This is the body of a small geared servo, between two covers. Datum: output axis, x toward the motor, z up from the lower seam.
- Outline 40.5 x 20.5 mm, x from -10.25; upper seam at z 19.7.
- The upper cover laps the deck with a skirt 1.05 mm thick and 0.7 mm deep; the lower cover's lip stands inside the walls up to z 0.7.
- Motor 15 x 18 mm at x 20.1, face up at z 18.7: 5 mm nose, M1.6 screws at y ±5.5, 1.5 mm keying hole at x 25.6. Its 3.9 mm pinion ends at z 22.5.
- A 16 mm wheel at x 10.8, z 20.7 to 22.3, meshes with that pinion.
- 2 mm gear pins, tops at z 32.6: 18 mm long at x 10.8, 9 mm at x 20.1. The rear gear is hollow, 7.8 mm wide, from z 22.9 to 25.9.
- Bearing, 5 mm bore, z 22.9 to 25.9, loaded with 170 N; a 3.3 mm spindle turns through it, with an 8 mm magnet cup at z 3.3 to 7.
- Circuit board, upper face at z 0.3.
- Four 2 mm screws at x -7.7 and 27.7, y ±7.7.
- Three-core lead leaves at y -10.25, x 1.3, through a grommet in a slot of the lower cover; the grommet's 4.4 mm tongue stands in this part's wall up to z 1.6.
- 50,000 a year.

Every gear centre depends on this part, so one moulding in PA6-GF30 carries them all on a 1.7 mm deck. The bearing sits on a hollow post; 170 N at 4 mm above the deck bends its root to about 40 MPa. The post's shoulder is flatted to clear the 16 mm wheel.

The rear pin stands on the motor's own axis, so a 7 mm bridge spans the motor pinion and fits inside the hollow gear with 0.4 mm all round. It is open toward the wheel, which slides in sideways until two pegs stop it. The long pin has 6 mm of seat in the deck and a boss below.

The motor's nose centres in a 5.04 mm hole, and a peg clocks it. Three feet and a screw boss hang from the deck to carry the board, two of the feet with pilot pins. Six ribs round the deck's lap crush by 0.03 mm and centre the upper cover. A sloped hood covers the lead's exit.

The model, in FreeCAD:

```python
"""Middle case. x and y are the brief's; z = 0 lies 3.6 mm below the lower seam, so heights here are 3.6 more than the brief's."""

import FreeCAD as App
import Part
from FreeCAD import Vector
from math import copysign, cos, radians, sin, tan

LENGTH = 40.5
WIDTH = 20.5
FRONT = -WIDTH / 2
REAR = FRONT + LENGTH
CENTRE = FRONT + LENGTH / 2
LOW_SEAM, HIGH_SEAM = 3.6, 23.3
CORNER_R = 2
SEAM_BREAK = 0.15
DRAFT = 0.5
WALL, RIB, FIT, INSIDE_R = 1.2, 0.9, 0.1, 0.3
LIP_H = 0.7
REBATE = 1.05
LAP_RIB_D, LAP_CRUSH, LAP_RIB_SPAN = 1, 0.03, 26  # crush ribs centre the top cover on the deck without play
DECK, DECK_UNDER, CROSS_WALL_LOW = HIGH_SEAM + LIP_H, 22.3, 16
SCREW_INSET = 2.55
SCREW_FRONT, SCREW_REAR, SCREW_Y = FRONT + SCREW_INSET, REAR - SCREW_INSET, WIDTH / 2 - SCREW_INSET
FRONT_SCREWS = [(SCREW_FRONT, side * SCREW_Y) for side in (-1, 1)]
REAR_SCREWS = [(SCREW_REAR, side * SCREW_Y) for side in (-1, 1)]
PILOT_D = 1.65
CLEAR_D = 2.3
PILLAR_R = 2
BOSS_HOLE_DEPTH = 5.6
HOOD_X, HOOD_W, HOOD_SLANT = 1.3, 7.7, 2
HOOD_LOW, HOOD_HIGH, HOOD_OUT, HOOD_TIP = 3.1, 8.9, 1.8, 1.3
LUG, LUG_OUT = 1.7, 0.6
TONGUE_W = 4.4
TONGUE_TOP = 5.2
WHEEL_1 = (0.3, 52, -0.42, 0.07)
PINION_1, WHEEL_2 = (0.3, 12, 0.4, 0), (0.3, 50, -0.4, 0.06)
PINION_3, OUTPUT_GEAR = (0.4, 13, 0.4, 0), (0.4, 41, -0.4, 0.06)
PIN_X = OUTPUT_GEAR[0] * (OUTPUT_GEAR[1] + PINION_3[1]) / 2
MOTOR_X = PIN_X + WHEEL_2[0] * (WHEEL_2[1] + PINION_1[1]) / 2
PIN_D = 2
CENTRE_PIN_L = 18
REAR_PIN_L = 9
PIN_PRESS = 0.02
SEAT_PLAY = 0.02
GEAR_PLAY, OUTPUT_PLAY, PIN_PLAY = 0.1, 0.2, 0.4  # along the axes
BREAK, PIN_MOUTH = 0.15, 0.1
STEM_1, STEM_2, STEM_3 = (3, 1.55, 2.55), (3.5, 2.75, 2.5), (4.2, 2.05, 4.15)
THRUST_D, THRUST_H, PIN_BOSS_D, PIN_BOSS_SHIFT = 3.6, 0.2, 4.4, 0.5
NEST_D, NEST_H, NEST_GAP, NEST_ANGLE = 1.2, 1.6, 0.2, 35
BRIDGE_D, BRIDGE_ROOM, BRIDGE_ROOF, BRIDGE_OPEN, BRIDGE_POST = 7, 2.4, 1.1, 1.1, 4.4
BUSH_L = 1.4
BUSH_FLANGE_T = 0.3
LOWER_BEARING = (5, 9, 3)
OUTPUT_Z = 26.5
RELIEF = 0.3
GEAR_1_Z = DECK + THRUST_H + GEAR_PLAY
GEAR_3_Z = GEAR_1_Z + STEM_1[1] + STEM_1[2] + GEAR_PLAY
GEAR_TOP = GEAR_3_Z + STEM_3[1] + STEM_3[2]
GEAR_2_Z = GEAR_TOP - STEM_2[1] - STEM_2[2]
BRIDGE_TOP = GEAR_2_Z - 2 * GEAR_PLAY
SEAT_Z = GEAR_TOP + GEAR_PLAY + BUSH_FLANGE_T
BUSH_FLOOR = SEAT_Z + BUSH_L + FIT
PIN_TOP = BUSH_FLOOR - PIN_PLAY
POST_SHOULDER = OUTPUT_Z - OUTPUT_PLAY
POST_TOP = POST_SHOULDER + LOWER_BEARING[2]
MOTOR_NOSE = 5
NOSE_PLAY = 0.04
MOTOR_SCREW_D = 1.6
MOTOR_PCD = 11
MOTOR_KEY_D, MOTOR_KEY_H = 1.5, 1  # a peg in the third hole of its face lets it in one way round only
SPINDLE_D = 3
SPINDLE_PLAY = 0.2
SLEEVE_D, SLEEVE_LOW = 5.6, 13
SPINDLE_SHOULDER = OUTPUT_Z + LOWER_BEARING[2] + RELIEF
BOARD_T, BOARD_Z, BOARD_GAP = 0.8, 3.1, 0.2
BOARD_TOP = BOARD_Z + BOARD_T
BOARD_SCREW_AT = (7, 0)
FOOT_D = 2.4
FOOT_X = -6.3
FOOT_Y = 6.3
BOARD_PIN_D = 1.2
BOARD_PIN_L = 1.3
AXIS = [(0, 0)]
PINS = [(PIN_X, 0), (MOTOR_X, 0)]
MOTOR_SCREWS = [(MOTOR_X, side * MOTOR_PCD / 2) for side in (-1, 1)]
FEET = [(FOOT_X, 0), (PIN_X, FOOT_Y), (PIN_X, -FOOT_Y)]
BOARD_PINS = FEET[:2]
SLOPE = tan(radians(DRAFT))


def round_feature(spots, d, start, end, angle=DRAFT, seam=0):
    """Pillars or holes, d across at the height start and narrowing toward end. Their seam line lies at the angle seam."""
    height = abs(end - start)
    far = d / 2 - height * tan(radians(angle))
    shapes = []
    for x, y in spots:
        base = Vector(x, y, min(start, end))
        if not angle:
            shape = Part.makeCylinder(d / 2, height, base)
        else:
            shape = Part.makeCone(*((d / 2, far) if end > start else (far, d / 2)), height, base)
        shape.rotate(base, Vector(0, 0, 1), seam)
        shapes.append(shape)
    return shapes


def lead_in(spots, d, z, way, size=0.3):
    """A chamfer on the mouth of holes that go in from the height z, upward (1) or downward (-1)."""
    return round_feature(spots, d + 2 * size, z, z + way * (size + 0.1), 45)


def peg(spots, d, start, end, tip=0.3, seam=0):
    """Locating pegs that stand on the height start, with tapered tips."""
    neck = end - copysign(tip, end - start)
    return round_feature(spots, d, start, neck, 0, seam) + round_feature(spots, d, neck, end, 30, seam)


def corners(plan, z, inset=0.0):
    """The start, end, centre and turn of each corner's rounding, with the square-cornered plan shrunk by the inset."""
    points = [Vector(x, y, z) for x, y, r in plan]
    found = []
    for i, (x, y, r) in enumerate(plan):
        u = (points[i] - points[i - 1]).normalize()
        v = (points[(i + 1) % len(plan)] - points[i]).normalize()
        turn = u.cross(v).z
        p = points[i] + (v - u) * (inset * turn)
        if r:
            r -= inset * turn
        found.append((p - u * r, p + v * r, p + (v - u) * r, turn))
    return found


def flat_face(plan, ends):
    """The plan's face at the height of its corners."""
    edges = []
    for i, (first, last, centre, turn) in enumerate(ends):
        edges.append(Part.makeLine(ends[i - 1][1], first))
        if plan[i][2]:
            middle = centre + (first + last - centre * 2).normalize() * first.distanceToPoint(centre)
            edges.append(Part.Arc(first, middle, last).toShape())
    return Part.Face(Part.Wire(edges))


def drafted(plan, start, end, angle=DRAFT):
    """A plan drawn out from the height start to end, narrowing on the way."""
    near = corners(plan, start)
    far = corners(plan, end, abs(end - start) * tan(radians(angle)))
    # The upper face leads, as its normal points out of the body
    upper, lower = (far, near) if end > start else (near, far)
    faces = [flat_face(plan, upper), flat_face(plan, lower)]
    for i, (first, last, centre, turn) in enumerate(near):
        before, beyond = near[i - 1][1], far[i - 1][1]
        faces.append(Part.Face(Part.makePolygon([before, first, far[i][0], beyond, before])))
        if plan[i][2]:
            faces.append(Part.makeLine(first, far[i][0]).revolve(centre, Vector(0, 0, turn), 90))
    body = Part.Solid(Part.Shell(faces))
    if body.Volume < 0:
        body.reverse()
    return body


def plate(x, y, length, width, radius=0.0):
    """A rectangular plan about x, y: its corners, each with its radius."""
    return [(x + i * length / 2, y + j * width / 2, radius) for i, j in ((-1, -1), (1, -1), (1, 1), (-1, 1))]


def level(part, z):
    """The edges that lie at one height."""
    return [e for e in part.Edges if all(abs(v.Z - z) < 1e-3 for v in e.Vertexes)]


def case_plan(inset=0.0):
    return plate(CENTRE, 0, LENGTH - 2 * inset, WIDTH - 2 * inset, CORNER_R - inset)


def room_plan():
    """The room between the walls and the four screw pillars."""
    front, rear, side = FRONT + WALL, REAR - WALL, WIDTH / 2 - WALL
    pillar_front, pillar_rear, pillar_side = SCREW_FRONT + PILLAR_R, SCREW_REAR - PILLAR_R, SCREW_Y - PILLAR_R
    r = 2 * INSIDE_R
    return [
        (pillar_front, -side, r),
        (pillar_rear, -side, r),
        (pillar_rear, -pillar_side, PILLAR_R),
        (rear, -pillar_side, r),
        (rear, pillar_side, r),
        (pillar_rear, pillar_side, PILLAR_R),
        (pillar_rear, side, r),
        (pillar_front, side, r),
        (pillar_front, pillar_side, PILLAR_R),
        (front, pillar_side, r),
        (front, -pillar_side, r),
        (pillar_front, -pillar_side, PILLAR_R),
    ]


def hollow(part, plan, mouth, floor):
    """The part with a drafted hollow, its floor rounded into the walls."""
    part = part.cut(drafted(plan, mouth, floor))
    return part.makeFillet(INSIDE_R, level(part, floor))


def tip_d(gear):
    module, teeth, shift = gear[:3]
    return module * (teeth + 2 + 2 * shift)


def hood_body():
    """The cable hood on the case's side."""
    left, right, back = HOOD_X - HOOD_W / 2, HOOD_X + HOOD_W / 2, -WIDTH / 2 + WALL / 2
    sections = []
    for z, slant, out in ((HOOD_LOW, 0, HOOD_OUT), (HOOD_HIGH, HOOD_SLANT, HOOD_TIP)):
        front, lean = -WIDTH / 2 - out, (z - HOOD_LOW) * 2 * SLOPE
        points = [(left + slant, front), (right - lean, front), (right - lean, back), (left + slant, back), (left + slant, front)]
        sections.append(Part.makePolygon([Vector(x, y, z) for x, y in points]))
    hood = Part.makeLoft(sections, True, True)
    # The front face's edges, all but the lowest
    edges = [e for e in hood.Edges if e.BoundBox.YMax < -WIDTH / 2 and e.BoundBox.ZMax > HOOD_LOW + 1]
    return hood.makeFillet(0.6, edges)


def tongue_plan():
    """The pocket behind the hood, in which the grommet's tongue stands."""
    return plate(HOOD_X, -WIDTH / 2 + WALL, TONGUE_W + 2 * FIT, 2 * (WALL + BOARD_GAP))


def spindle_d(z):
    """The spindle's shank grows by its draft from the shoulder downward."""
    return SPINDLE_D + 2 * (SPINDLE_SHOULDER - z) * SLOPE


rib_inset, over_lip = REBATE - LAP_CRUSH + LAP_RIB_D / 2, LOW_SEAM + LIP_H + BOARD_GAP
lap_ribs = [(FRONT + rib_inset, 0), (REAR - rib_inset, 0)]
lap_ribs += [(CENTRE + end * LAP_RIB_SPAN / 2, side * (WIDTH / 2 - rib_inset)) for end in (-1, 1) for side in (-1, 1)]

case = drafted(case_plan(), LOW_SEAM, HIGH_SEAM)
case = case.makeChamfer(SEAM_BREAK, level(case, HIGH_SEAM))
lip = drafted(case_plan(REBATE + FIT), HIGH_SEAM, DECK)
case = case.fuse(lip.makeChamfer(0.2, level(lip, DECK)))
case = case.fuse(peg(lap_ribs[:2], LAP_RIB_D, HIGH_SEAM, DECK, seam=90))
case = case.fuse(peg(lap_ribs[2:], LAP_RIB_D, HIGH_SEAM, DECK))

# Cable hood and the lug beside it; its lip hangs over the bottom cover's slot
case = case.fuse(hood_body())
case = case.fuse(drafted(plate(HOOD_X + HOOD_W / 2 + LUG / 2 - 0.3, -WIDTH / 2, LUG + 0.6, 2 * LUG_OUT), HOOD_HIGH - LUG, HOOD_HIGH - 0.1, angle=2))
case = case.cut(drafted(tongue_plan(), HOOD_LOW, TONGUE_TOP))
case = case.cut(drafted(case_plan(-FIT), HOOD_LOW, LOW_SEAM))

# Motor room and screw holes
case = hollow(case, room_plan(), LOW_SEAM, DECK_UNDER)
half_way = (LOW_SEAM + DECK) / 2
for start in (LOW_SEAM, DECK):
    case = case.cut(round_feature(FRONT_SCREWS + REAR_SCREWS, CLEAR_D, start, half_way))

# Cross wall, and the board's three feet, each tied to its wall by a rib
case = case.fuse(drafted(plate(PIN_X, 0, WALL, 2 * FOOT_Y), DECK_UNDER, CROSS_WALL_LOW))
case = case.fuse(round_feature(FEET, FOOT_D + 2 * (DECK_UNDER - BOARD_TOP) * SLOPE, DECK_UNDER, BOARD_TOP))
case = case.fuse(peg(BOARD_PINS, BOARD_PIN_D, BOARD_TOP, BOARD_TOP - BOARD_PIN_L))
case = case.fuse(drafted(plate((FRONT + FOOT_X) / 2, 0, FOOT_X - FRONT - WALL, WALL), DECK_UNDER, over_lip))
for side in (-1, 1):
    case = case.fuse(drafted(plate(PIN_X, side * (WIDTH / 2 + FOOT_Y) / 2, WALL, WIDTH / 2 - FOOT_Y - WALL), DECK_UNDER, over_lip))

# Sleeve that steadies the spindle, and the boss of the board's screw, on a web along the middle
case = case.fuse(round_feature(AXIS, SLEEVE_D, DECK_UNDER, SLEEVE_LOW))
case = case.fuse(round_feature([BOARD_SCREW_AT], 2 * PILLAR_R + 2 * (DECK_UNDER - BOARD_TOP) * SLOPE, DECK_UNDER, BOARD_TOP))
case = case.fuse(drafted(plate((FOOT_X + PIN_X) / 2, 0, PIN_X - FOOT_X, RIB + FIT), DECK_UNDER, CROSS_WALL_LOW))
case = case.cut(round_feature([BOARD_SCREW_AT], PILOT_D, BOARD_TOP, BOARD_TOP + BOSS_HOLE_DEPTH))
case = case.cut(lead_in([BOARD_SCREW_AT], PILOT_D, BOARD_TOP, 1, 0.2))

# Hollow post for the lower bearing; its shoulder is flatted to clear wheel 1
post = LOWER_BEARING[0] - SEAT_PLAY
case = case.fuse(round_feature(AXIS, post + 1, DECK, POST_SHOULDER))
case = case.cut(drafted(plate(post / 2 + 1.1, 0, 2, post), POST_SHOULDER, DECK))
bearing_seat = round_feature(AXIS, post, POST_SHOULDER, POST_TOP, angle=0)[0]
case = case.fuse(bearing_seat.makeChamfer(0.25, level(bearing_seat, POST_TOP)))
case = case.cut(round_feature(AXIS, spindle_d(SLEEVE_LOW) + SPINDLE_PLAY, SLEEVE_LOW, POST_TOP))
case = case.cut(lead_in(AXIS, spindle_d(SLEEVE_LOW) + SPINDLE_PLAY, SLEEVE_LOW, 1))

# Seat of the centre pin, whose boss stands back from the motor; the screw's boss beside it is cored from the deck
case = case.fuse(round_feature(PINS[:1], THRUST_D, DECK, DECK + THRUST_H))
case = case.fuse(round_feature([(PIN_X - PIN_BOSS_SHIFT, 0)], PIN_BOSS_D, DECK_UNDER, PIN_TOP - CENTRE_PIN_L - RIB, seam=180))
case = case.cut(round_feature(PINS[:1], PIN_D - PIN_PRESS, DECK + THRUST_H, PIN_TOP - CENTRE_PIN_L, angle=0))
case = case.cut(lead_in(PINS[:1], PIN_D - PIN_PRESS, DECK + THRUST_H, -1, BREAK))
case = case.cut(round_feature([BOARD_SCREW_AT], CLEAR_D, DECK, BOARD_TOP + BOSS_HOLE_DEPTH + WALL))

# Two pegs stop wheel 1 over that seat as it is slid in under the bridge
reach, spread = tip_d(WHEEL_1) / 2 + NEST_GAP + NEST_D / 2, radians(NEST_ANGLE)
case = case.fuse(peg([(PIN_X + side * reach * sin(spread), reach * cos(spread)) for side in (-1, 1)], NEST_D, DECK, DECK + NEST_H))

# Bridge over the motor pinion, open toward wheel 1, with the seat of the rear pin
roof = DECK + BRIDGE_ROOM
case = case.fuse(round_feature(PINS[1:], BRIDGE_D, DECK, roof + BRIDGE_ROOF, seam=180))
case = case.cut(drafted(plate(MOTOR_X - BRIDGE_OPEN - 2, 0, 4, BRIDGE_D + 1), roof + BRIDGE_ROOF, DECK))
case = case.cut(round_feature(PINS[1:], MOTOR_NOSE + NOSE_PLAY, DECK_UNDER, roof))
case = case.cut(lead_in(PINS[1:], MOTOR_NOSE + NOSE_PLAY, DECK_UNDER, 1))
case = case.fuse(round_feature(PINS[1:], BRIDGE_POST, roof, BRIDGE_TOP))
case = case.cut(round_feature(PINS[1:], PIN_D - PIN_PRESS, BRIDGE_TOP, PIN_TOP - REAR_PIN_L, angle=0))
case = case.cut(lead_in(PINS[1:], PIN_D - PIN_PRESS, BRIDGE_TOP, -1, PIN_MOUTH))

# The motor's screw holes and the peg that clocks it
case = case.cut(round_feature(MOTOR_SCREWS, MOTOR_SCREW_D + 0.2, DECK, DECK_UNDER))
case = case.fuse(peg([(MOTOR_X + MOTOR_PCD / 2, 0)], MOTOR_KEY_D - FIT, DECK_UNDER, DECK_UNDER - MOTOR_KEY_H))

result = case.removeSplitter()
Part.show(result)
```
